- This is the right side of a camera drone's nose. It joins two plates and carries one side of a tilting camera.
- Datum: centreline, on top of the lower plate; x right, y forward, z up, mm.
- The plates leave z 0 to 22 free between them and end at y 108. Ahead of that the space is open.
- M3 screws enter from above at (16, 104) and from below at (16, 95.5), 5 to 5.5 deep.
- Inner face at x 12.5. A tie to the opposite side meets it at y 115.5, z -6, with an M2.5 screw.
- The camera pivots on a screw at y 116, z 1. A second screw, 16 above, swings back through 40°. Both pass through a soft insert, made to fill whatever opening this part leaves.
- Load: up to 8 N down from a camera mount above, plus knocks.
- Room: x up to 25, y from 79.8, z from -15.
- 1,500 a year.

Two plates, a tie and a camera insert meet here, and screws enter from three directions. I mill it from 7075-T6 plate, so that the M3 threads can be cut straight into it, and anodise it.

The body is 5 mm thick. A thread at x 16 would just break through its outer face at 17.5, so two local bosses add 1.8 mm there. The upper thread is 5.5 mm deep and the lower one 6 mm, where they open into the window.

Behind y 108.3 the cheek fits the 22 mm gap. Ahead of it, the cheek grows past both plates, down to z -9.5 and up to 24, to surround the camera's pivot and reach the tie. Small round reliefs in the two inner corners let the plates' square ends sit close.

One large window takes the soft insert and spans both camera screws over the full swing. The rim left is 2.5 mm along the plates, 2.1 mm at the lower relief and about 3 mm at the front. The tie's screw has a 2.7 mm hole.

The model, in OpenSCAD:

```openscad
// Right cheek.

$fn = 96;
eps = 0.01;

BAY_H = 22;
TOP_T = 2;
ROOF = BAY_H + TOP_T;
M25_HOLE = 2.7;
CLEVIS_FAR = [16, 104];
CHEEK_BOLT = [16, 95.5];
CHEEK_X = 12.5;
CHEEK_T = 5;
CHEEK_BOSS = 1.8;
CHEEK_EDGE = [[80, 0], [108.3, 0], [108.3, -2.6], [112.3, -8.3], [116, -9.5], [119.5, -7.3], [125, 6.5], [120, ROOF], [108.3, ROOF], [108.3, BAY_H], [80, BAY_H]];
CHEEK_WINDOW = [[83.5, 2.5], [88.5, 2.5], [91.5, 6], [99, 6], [102.5, 2.5], [110, 2.5], [115.3, -2.6], [118.2, -2.3], [121.8, 6.5], [117.8, 20.6], [111, 20.6], [106.5, 16.5], [100.5, 16.5], [97.5, 19.5], [83.5, 19.5]];
CHEEK_CORNER = 1.1;
CHEEK_BOSSES = [[99, 108.3, 14, BAY_H + 1], [91.5, 99, -2, 8]];  // y from, to; z from, to
BAR_AT = [115.5, -6];

// The arc that rounds corner b between its neighbours a and c.
function arc(a, b, c, r) =
    let (
        u = (a - b) / norm(a - b),
        v = (c - b) / norm(c - b),
        half = acos(u * v) / 2,
        centre = b + (u + v) / norm(u + v) * r / sin(half),
        start = b + u * r / tan(half) - centre,
        turn = sign(cross(v, u)) * (180 - 2 * half),
        steps = ceil($fn * abs(turn) / 360)
    )
    [for (i = [0 : steps])
        let (t = turn * i / steps)
        centre + [start.x * cos(t) - start.y * sin(t), start.x * sin(t) + start.y * cos(t)]];

// A face through the points, each corner rounded to its own radius (0 stays sharp).
module outline(points, radii) {
    n = len(points);
    polygon([for (i = [0 : n - 1])
        each radii[i] > 0
            ? arc(points[(i + n - 1) % n], points[i], points[(i + 1) % n], radii[i])
            : [points[i]]]);
}

module window(y0, y1, z0, z1) {
    translate([y0, z0]) square([y1 - y0, z1 - z0]);
}

module frame() {
    difference() {
        outline(CHEEK_EDGE, [for (p = CHEEK_EDGE)
            abs(p.x - CHEEK_EDGE[1].x) > 0.1 && p.x > CHEEK_EDGE[0].x + 1 ? CHEEK_CORNER : 0]);
        outline(CHEEK_WINDOW, [for (p = CHEEK_WINDOW) CHEEK_CORNER]);
        // reliefs for the plates' ends
        for (at = [[-0.7, -0.7], [-0.7, BAY_H + 0.7]])
            translate([CHEEK_EDGE[1].x + at.x, at.y]) circle(CHEEK_CORNER);
        translate(BAR_AT) circle(d = M25_HOLE);
    }
}

module cheek() {
    difference() {
        translate([CHEEK_X, 0, 0]) rotate([90, 0, 90])
            difference() {
                linear_extrude(CHEEK_T + CHEEK_BOSS) frame();
                // only the bosses stand proud of the cheek
                translate([0, 0, CHEEK_T])
                    linear_extrude(CHEEK_BOSS + eps)
                        difference() {
                            window(70, 130, -15, 30);
                            for (boss = CHEEK_BOSSES)
                                window(boss[0], boss[1], boss[2], boss[3]);
                        }
            }
        for (at = [[CLEVIS_FAR.x, CLEVIS_FAR.y, BAY_H], [CHEEK_BOLT.x, CHEEK_BOLT.y, 0]])
            translate(at) cylinder(d = 3, h = 16, center = true);
    }
}

cheek();
```
